The cylinder tube of a small single-acting ram that lifts a pallet truck's carriage. One per truck, 300 a year.

Datum: the lower end face, on the axis.

- Base: 60 mm across, with a spigot 49.8 mm across that reaches 5 mm into the tube. The joint must be oil-tight for life.
- Plunger: rests on the spigot. Its head is 49 mm across and 10 mm high, and its 40 mm stem is sealed in the gland, not in the tube. Stroke 100 mm, ended by the head meeting the gland.
- Gland: screws into the top, M55 × 1.5 down to 16 mm, with a shoulder 60 mm across on the end face. Below the thread a 50.3 mm nose reaches 33 mm into the tube. It carries an O-ring, 51 mm across when free, 27 to 30 mm below the end face.
- Pressure: 160 bar at the relief valve, several hundred cycles a day.

Because the seal runs on the stem, the bore only has to clear the plunger's head. Cold-drawn S355 tube of 60 × 50 mm does that without honing, and S355 welds to the base. Spigot, head, stroke and gland nose add up to the length: 5 + 10 + 100 + 33 = 148 mm.

The outer edge of the tube's lower end has a chamfer of 4 mm × 45° for the weld to the base. A square end would lie flush with the 60 mm base, so a bead from outside would have no groove, and could leave part of the 5 mm wall unfused, as a slit that the pressure cycles may open into a leak. The chamfer leaves a 1 mm land on the base, which the first pass has to fuse through, with the spigot behind the root.

At 160 bar the hoop stress is 16 × (30² + 25.2²) / (30² − 25.2²) = 93 MPa at the O-ring's seat. The O-ring keeps oil away from the thread, so the thin wall there carries only end load. When the plunger pushes on the gland at full pressure, that is 32 kN over the 417 mm² left at the thread's relief groove, or 77 MPa.

The thread's 53.4 mm core lets the O-ring pass untouched. A cone then closes it down to the 50.4 mm seat over 4 mm, so that its edge isn't cut.

CAD program (CadQuery, mm):

```python
"""Ram barrel."""

import cadquery as cq

RAM_D = 60
RAM_BORE = 50
GLAND_THREAD = 55
GLAND_SEAT = 50.4
BARREL_L = 148
GLAND_IN = 33


def turned(profile):
    """A part revolved about z from corners (diameter, height)."""
    points = [(d / 2, z) for d, z in profile]
    return cq.Workplane("XZ").polyline(points).close().revolve(360, (0, 0), (0, 1))


GLAND_SCREW_L = 16
GLAND_CORE = 53.4
WELD_BEVEL = 4  # at 45 degrees, the groove for the weld to the base; it leaves a land of 1
BARREL = [(RAM_BORE, 0), (RAM_D - 2 * WELD_BEVEL, 0), (RAM_D, WELD_BEVEL), (RAM_D, BARREL_L), (GLAND_THREAD, BARREL_L), (GLAND_THREAD, BARREL_L - GLAND_SCREW_L - 1), (GLAND_THREAD + 0.4, BARREL_L - GLAND_SCREW_L - 1), (GLAND_THREAD + 0.4, BARREL_L - GLAND_SCREW_L - 4),
          (GLAND_CORE, BARREL_L - GLAND_SCREW_L - 4), (GLAND_SEAT, BARREL_L - GLAND_SCREW_L - 8), (GLAND_SEAT, BARREL_L - GLAND_IN - 2), (RAM_BORE, BARREL_L - GLAND_IN - 2)]


def make_ram_barrel():
    return turned(BARREL)


result = make_ram_barrel()
```
